On a motor shaft, the rear ball bearing has to be stopped by a shoulder that is too small for it. We need a part between the two.

Taking the shoulder's face as datum: the shoulder is 12.03 mm across with a 0.3 mm chamfer, and a keyway 3 mm wide cuts through it down to 5.2 mm from the axis. The journal beyond it is 10.004 mm, with a relief 0.8 mm wide and 0.2 mm deep next to the shoulder. The bearing's inner ring starts 1 mm from the datum. It is 16.4 mm outside, and its 10 mm bore has a 0.5 mm chamfer. The bearing's fixed shield begins at 17.2 mm and must not be touched.

A preload spring pushes the bearing toward the shoulder with up to 90 N. The part turns with the shaft at up to 3,000 rpm. Strong magnets sit 11.5 mm ahead of it, and their field should stay out of the bearing. 20,000 a year.

Without this part the two chamfers would leave a contact ring only 0.2 mm wide. A flat washer fixes that: 15 mm outside, 10.1 mm bore, 1 mm thick.

It touches the bearing's ring over 2 mm of width and the shoulder over about 0.65 mm. The shoulder side carries the higher stress: 90 N on 21 mm², with the keyway taken off, is 4.3 MPa, which is little for brass. At 15 mm the outside stays within the 16.4 mm inner ring and well clear of the shield. The bore slides over the journal with 0.05 mm a side. The relief keeps the shoulder's corner clear of the bore's square edge, and the last 0.2 mm of thickness still centres the washer on the journal.

Steel would lead the magnets' field into the bearing. Brass C260 is non-magnetic and comes as strip of the right thickness, so the piece is simply stamped.

The part in CadQuery (millimetres):

```python
"""Spacer bushing."""

import cadquery as cq

BUSHING_D, BUSHING_BORE, BUSHING_T = 15, 10.1, 1  # it widens the shaft's shoulder for the rear bearing
outside = BUSHING_D
bore = BUSHING_BORE
thickness = BUSHING_T

ring = cq.Workplane("XY").circle(outside / 2).circle(bore / 2).extrude(thickness)

result = ring
```
